- Two of these, face to face, join a cross strut to a drone's landing leg at a right angle.
- Datum: the point where both axes cross.
- The leg is a 28 mm tube, straight for well over 100 mm here, and it runs on past the joint both ways.
- The strut is a 28 mm tube. Its square end lies 14.3 mm from the leg's axis.
- Neither tube may be drilled.
- Landing pushes the legs apart. When the feet scrub sideways, the strut sees up to 430 N along its axis.
- Stubble, mud, chemicals and frost.
- Four in each craft, 12,000 a year. One shape should serve as top and bottom.

Since the tubes can't be drilled, the joint has to grip them. I split it in the plane of both axes and mould the halves in glass-filled nylon, which resists mud and chemicals. The half is symmetric about the strut's axis, so turned over it becomes its own counterpart, and one tool makes all 12,000.

The leg's seat is 72 mm long. The strut's seat reaches 54 mm from the crossing, which holds about 40 mm of strut. The wall round both is 3.5 mm.

Each half stops 0.4 mm short of the middle plane. The 0.8 mm gap lets the screws squeeze the tubes and not the faces.

Four M4 screws sit at 25 mm from both axes, in flanges 4.1 mm thick. There they clear the 17.5 mm outer radius of the tube walls with room for their heads, and two of them flank the strut. The outer edges lean 3.5° so that the mould's steel shuts cleanly on them.

The screws alone don't hold the strut against its 430 N. They lie 25 mm to either side of the leg's axis, so when all four pull alike the leg takes the squeeze, and the strut's seat gets only the little that friction on the leg leaves it. I therefore have the strut glued into both halves with structural epoxy, on roughened surfaces and over the full 40 mm. That is about 3,400 mm² of bond, which 430 N loads with only 0.13 MPa; even a poor bond bears 1 MPa. The strut's ends are sanded to bare metal first, and the screws hold the joint while the glue cures. After that it no longer opens: to change a leg, the strut and all four halves are cut off and renewed.

The part in build123d (millimetres):

```python
"""Clamp half. Half of a T-clamp: the leg lies along y, the strut along x. The strut is glued into both halves."""

import math
from build123d import *

DRAFT, SHUT_OFF = 1, 3.5  # degrees: on walls; on edges where a mould's steel shuts on steel
CLEAR = {3: 3.4, 4: 4.5, 5: 5.5, 6: 6.6, 10: 10.5, 12: 12.5}
BOTH = (-1, 1)
LEG_D = 28
CLAMP_L = 72
CLAMP_REACH = 54
CLAMP_WALL = 3.5
CLAMP_GAP = 0.4
CLAMP_SCREW = 25
CUT, KEEP = Mode.SUBTRACT, Mode.INTERSECT
UP = (0, 0, 1)


def at(x, y, z, up=UP, across=None):
    return Location(Plane(origin=(x, y, z), x_dir=across, z_dir=up))


def level(z):
    return Plane.XY.offset(z)


def upright(face):
    return face if face.normal_at().Z > 0 else -face


def outline(corners, plane=Plane.XY):
    """A polygon; a corner with a third number is rounded to that radius."""
    if sum(a[0] * b[1] - a[1] * b[0] for a, b in zip(corners, [*corners[1:], corners[0]])) < 0:
        corners = corners[::-1]
    with BuildSketch() as sketch:
        Polygon(*[c[:2] for c in corners], align=None)
        for x, y, radius in (c for c in corners if len(c) == 3):
            fillet(sketch.vertices().sort_by_distance((x, y, 0))[0], radius)
    return plane * upright(sketch.face())


def mirrored(half):
    """The corners of an outline that is symmetric about its first axis."""
    return [*half, *((c[0], -c[1], *c[2:]) for c in reversed(half) if c[1])]


def drafted(face, height, draft=DRAFT, mode=Mode.ADD):
    return extrude(face if height > 0 else -face, abs(height), taper=draft, mode=mode)


def block(x0, x1, y0, y1, z0, z1, mode=Mode.ADD):
    with Locations(((x0 + x1) / 2, (y0 + y1) / 2, (z0 + z1) / 2)):
        return Box(abs(x1 - x0), abs(y1 - y0), abs(z1 - z0), mode=mode)


def rod(start, along, d, length, draft=0, mode=Mode.ADD):
    """A round boss or hole that narrows by its draft."""
    base = (Align.CENTER, Align.CENTER, Align.MIN)
    with Locations(at(*start, along)):
        if draft:
            return Cone(d / 2, d / 2 - lean(length, draft), length, align=base, mode=mode)
        return Cylinder(d / 2, length, align=base, mode=mode)


def lean(height, angle=DRAFT):
    return height * math.tan(math.radians(angle))


def pierce(spots, d, z0, z1):
    with Locations(*spots):
        rod((0, 0, z0), UP, d, z1 - z0, mode=CUT)


CLAMP_SCREWS, CLAMP_FLANGE, CLAMP_EDGE = [(x * CLAMP_SCREW, y * CLAMP_SCREW) for x in BOTH for y in BOTH], 4.5, CLAMP_SCREW + 6


def clamp_plan():
    return outline(mirrored([(-CLAMP_EDGE, CLAMP_L / 2, 8), (CLAMP_EDGE, CLAMP_L / 2, 8), (CLAMP_REACH, LEG_D / 2 + 6, 3)]), level(CLAMP_GAP))


with BuildPart() as half:
    block(-CLAMP_L, CLAMP_L, -CLAMP_L, CLAMP_L, 0, CLAMP_FLANGE)
    for d, mode in ((LEG_D + 2 * CLAMP_WALL, Mode.ADD), (LEG_D, CUT)):
        rod((0, -CLAMP_L, 0), (0, 1, 0), d, 2 * CLAMP_L, mode=mode)
        rod((0, 0, 0), (1, 0, 0), d, CLAMP_L, mode=mode)
    drafted(clamp_plan(), LEG_D, SHUT_OFF, KEEP)
    pierce(CLAMP_SCREWS, CLEAR[4], 0, CLAMP_FLANGE)

result = half.part
```
